- Carries and drives a rear wheel of a building-block car.
- Distances from the car's middle plane: inner bearing 12.9 to 19.1 mm, with open space behind it; drive gear 20.1 to 27.9; outer bearings 28.9 to 35.1 and 36.9 to 43.1; spacer, wheel, dish and disc 44.1 to 75.4; retaining collar to 77.2.
- Bearing holes are 4.9 mm round. Gear, wheel and collar have the kit's cross hole: 4.8 mm across, arms 1.8 mm, both less 0.06 mm in the gear and 0.03 mm in the other two at the waist, where the hole grips.
- All parts are pushed on by a child, from either end.
- Load: 5 N at the tyre, 58 mm out. Torque is 0.13 N m from the motor, and up to 0.6 N m when a child wrenches the wheel.
- 60,000 a year; kit lengths go in steps of 8 mm.

The axle must reach from the collar, which ends at 77.2 mm, into the inner bearing. Seven grid units, 55.8 mm, would stop short of it, so I take eight: 63.8 mm long, from 14.2 to 78. That puts 4.9 mm of axle in the inner bearing.

The cross section is the kit's. I choose acetal, which slides well in plain holes. A wrench of 0.6 N m may leave this section twisted for good, which I accept. The tyre's load acts 14.9 mm beyond the last bearing: 5 × 14.9 = 75 N mm, and with a section modulus of about 7 mm³ that is 11 MPa.

There is no shoulder, because parts must go on from both ends; the gear and collar hold it by friction. Their holes are only 0.06 and 0.03 mm tighter than the axle, so the mould must hold the cross section to 0.015 mm, not the usual 0.1. Each end is chamfered by 0.4 mm all round, flanks included, so it finds the next cross hole. It is moulded lying in the parting face with the gate on one end, where no hole has to slide over the mark.

CAD program (CadQuery, mm):

```python
"""Axle 8, along x. Its middle is x = 0, which lies 46.1 mm from the car's middle plane."""

import math
import cadquery as cq

PITCH = 8
PLAY = 0.2  # between neighbours on the grid
AXLE = 4.8
ARM = 1.8
AXLE_LEAD = 0.4


def cross(workplane, d=AXLE, arm=ARM):
    r, a = d / 2, arm / 2
    t = math.sqrt(r**2 - a**2)
    return (
        workplane.moveTo(t, -a)
        .threePointArc((r, 0), (t, a))
        .lineTo(a, a)
        .lineTo(a, t)
        .threePointArc((0, r), (-a, t))
        .lineTo(-a, a)
        .lineTo(-t, a)
        .threePointArc((-r, 0), (-t, -a))
        .lineTo(-a, -a)
        .lineTo(-a, -t)
        .threePointArc((0, -r), (a, -t))
        .lineTo(a, -a)
        .close()
    )


units = 8

half = (units * PITCH - PLAY) / 2
shoulder = half - AXLE_LEAD

shaft = cross(cq.Workplane("YZ", origin=(-shoulder, 0, 0))).extrude(2 * shoulder)

# chamfered all round its tip, flanks too
tip = cross(cq.Workplane("YZ", origin=(shoulder, 0, 0))).workplane(offset=AXLE_LEAD)
tip = cross(tip, AXLE - 2 * AXLE_LEAD, ARM - 2 * AXLE_LEAD).loft(ruled=True)

result = shaft.union(tip).union(tip.mirror("YZ"))
```
